Under a drone's nose, two hollow cheeks hold a tilting camera. Their outer sides are open so that wires can be laid in; this piece closes them. Left and right should share one design, 200,000 a year in all.

From the camera's tilt axis, y up, z = 0 at the cheek's open rim:

- Rim outline: 17.8 mm wide with a round lower end of 8.8 mm radius, narrowing between corners at y 3 and 6.8, rounded at 8 and 2 mm, to a neck 12.8 mm wide. The wall is 1.1 mm thick.
- The neck ends at y 15.8 against the nose. Screws there pull the cheek up, and nothing else may touch the nose.
- Two solid blocks fill the neck's sides above y 10.3, with 4.4 mm between them.
- Another block, on the front wall, spans y 1.4 to 9. Front is on opposite sides in the two cheeks.
- Near the nose, a fence stands at z 1.55, leaning out to 1.7 at its lower edge, y 14.6.

Only looks and location matter here, so this is a small ABS moulding, 1.3 mm thick, with the rim's own outline and a 0.35 mm chamfer round the outside. That leaves 0.3 mm to the fence.

The top edge stops at y 15.6, 0.2 mm short of the nose, so that the screws seat the cheek and not the cap.

Two features on the back locate it, each 1 mm deep. A lip follows the inside of the round end with 0.08 mm of clearance at its root, and leans inward to enter easily. It stops at y 1.1, below the block on the front wall. A tab 4.24 mm wide fits between the two upper blocks and keeps the cap from turning. Both are symmetrical about the middle, so the cap fits either cheek.

Glue on the rim holds the cap. Nothing stops it from sliding up until the lip meets the block on the front wall, 0.28 mm on, and the nose is only 0.2 mm away. So the cap is pressed down until its lip rests in the round end, and held there while the glue sets.

Lip and tab are both 0.75 mm thick at the root, behind a face of 1.3 mm. ABS tends to sink over ribs thicker than about 60% of the wall, here 0.78 mm. A lip of 1.12 mm and a tab of 1.4 mm would be 0.34 and 0.62 mm over that, and marks would be likely to show outside.

The model, in build123d:

```python
"""Cheek cap."""

import math
from build123d import *

WALL = 1.1
PLAY = 0.2  # between the cap's top edge and the nose
DECK_Z = 36
TILT_Z = 19.1
CAP_T = 1.3
RIB_T = 0.75  # of lip and tab at the root; under 60% of CAP_T, against sink marks
CHEEK_R = 8.9
NECK_W = 12.8
CHEEK_SCREW_Y = 3.9
INSET_L = 5.4
INSET_Y = 5.2


def both_sides(half):
    """A whole outline from its half at +x."""
    return [*half, *[(-x, y, r) for x, y, r in reversed(half) if x]]


def outline(corners, plane, inset=0.0):
    """A closed wire through anticlockwise corners (x, y, radius), moved in by inset."""
    spots, turns = [Vector(c[0], c[1]) for c in corners], []
    for k, spot in enumerate(spots):
        come, go = (spot - spots[k - 1]).normalized(), (spots[(k + 1) % len(spots)] - spot).normalized()
        bend = math.atan2(come.cross(go).Z, come.dot(go))
        inward = Vector(0, 0, 1).cross(come + go).normalized()
        spot, sense = spot + inward * (inset / math.cos(bend / 2)), math.copysign(1, bend)
        radius = corners[k][2] and max(corners[k][2] - sense * inset, 0.2)
        run = radius * math.tan(abs(bend) / 2)
        turns.append((spot - come * run, spot + inward * (sense * radius * (1 / math.cos(bend / 2) - 1)), spot + go * run))
    edges = []
    for k, (start, middle, end) in enumerate(turns):
        edges += [Edge.make_three_point_arc(start, middle, end)] if corners[k][2] else []
        edges.append(Edge.make_line(end, turns[(k + 1) % len(turns)][0]))
    return plane * Wire(edges)


def level(z):
    return Plane.XY.offset(z)


def across(y):
    """The plane square to the y axis at this y; its normal points to -y."""
    return Plane.XZ.offset(-y)


def tapered(corners, z0, z1, inset0=0.0, inset1=0.0):
    """A solid from one outline at two heights."""
    return Solid.make_loft([outline(corners, level(z0), inset0), outline(corners, level(z1), inset1)], ruled=True)


def rectangle(x0, x1, y0, y1, radius=0):
    (x0, x1), (y0, y1) = sorted((x0, x1)), sorted((y0, y1))
    return [(x0, y0, radius), (x1, y0, radius), (x1, y1, radius), (x0, y1, radius)]


PLATE_Z = DECK_Z - WALL
CHEEK_TOP = PLATE_Z - TILT_Z
CHEEK = both_sides([(CHEEK_R, -CHEEK_R, CHEEK_R - 0.1), (CHEEK_R, 3, 8), (NECK_W / 2, 6.8, 2), (NECK_W / 2, CHEEK_TOP, 0)])

with BuildPart() as cap:
    add(tapered(CHEEK, 0, CAP_T))
    split(bisect_by=across(CHEEK_TOP - PLAY), keep=Keep.TOP)  # only the cheek seats on the nose
    chamfer(cap.faces().sort_by(Axis.Z)[-1].edges(), 0.35)
    # A lip fits the cheek's round end, and a tab between its screw bosses clocks the cap
    inner = WALL + 0.08 + RIB_T
    lip = tapered(CHEEK, 0, -1, WALL + 0.08, WALL + 0.25) - tapered(CHEEK, 0, -1, inner, inner)
    add(lip & tapered(rectangle(-CHEEK_R, CHEEK_R, -CHEEK_R, INSET_Y - INSET_L / 2 - WALL - 0.3), 0, -1))
    tab = CHEEK_SCREW_Y - 1.7 - 0.08
    add(tapered(rectangle(-tab, tab, CHEEK_TOP - 5, CHEEK_TOP - 5 + RIB_T), 0, -1, 0, 0.15))

result = cap.part
```
